A beacon helps us find our underwater robot at night, and it needs a post to stand on. We build two robots a year, with one post each.

The datum is the top of a 5 mm stainless foot plate, which has a 24 mm hole in its middle for the beacon's 6 mm lead. The beacon's shoulder must sit 282 mm above that. Below the shoulder it has a spigot 25.4 mm across and 44 mm long, with an M4 thread in its side 22 mm down. A 4 mm stainless ring that braces a guard cage is joined to the post between 6 and 10 mm below the shoulder.

The beacon weighs 0.64 kg, with its centre about 60 mm above the shoulder. Allow three times its weight sideways when the crane snatches. The post floods, and is in and out of salt water all its life.

The lead has to come up the middle and the spigot has to go in at the top, so the post is a tube. A stock size of 32 × 3 mm has a 26 mm bore, which leaves 0.3 mm around the spigot. It is sawn to 282 mm, and the beacon's shoulder rests on the cut end. The 0.3 mm is nominal: a wall 10% over size uses it all up, and the brace ring's weld draws the tube in as well. So the top 45 mm is reamed to 26 mm once the ring is welded on.

Strength doesn't decide the wall. The snatch is 0.64 × 9.81 × 3 = 19 N, and at 342 mm above the foot it bends the tube with 6.4 N m, under 4 MPa. The 3 mm is there for welding to the 5 mm foot and the 4 mm ring.

I use 316, the same family as those plates, and paint it after welding. One 4.5 mm hole, 22 mm below the top, takes the beacon's M4 screw. It is well below the brace ring, so a key can reach it.

CAD program (FreeCAD, mm):

```python
"""Mast pole."""

import FreeCAD as App
import Part
from FreeCAD import Vector

CLEAR = {3: 3.4, 4: 4.5, 5: 5.5, 6: 6.6, 8: 9, 10: 11, 12: 13.5}
FLOOR_T = 8
FLOOR_Z = 120
BOX_Z = FLOOR_Z + FLOOR_T
MAST_FOOT_T = 5
POLE_D = 32
POLE_WALL = 3
POLE_TOP = 415
POLE_SCREW_DROP = 22


def sleeve(outside, bore, z0, z1):
    base = Vector(0, 0, z0)
    outer = Part.makeCylinder(outside / 2, z1 - z0, base)
    return outer.cut(Part.makeCylinder(bore / 2, z1 - z0, base))


MAST_Z = BOX_Z + MAST_FOOT_T
POLE_SCREW = Vector(POLE_D / 2, 0, POLE_TOP - MAST_Z - POLE_SCREW_DROP)

pole = sleeve(POLE_D, POLE_D - 2 * POLE_WALL, 0, POLE_TOP - MAST_Z)
pole = pole.cut(Part.makeCylinder(CLEAR[4] / 2, POLE_WALL + 1, POLE_SCREW, Vector(-1, 0, 0)))

result = pole
Part.show(result)
```
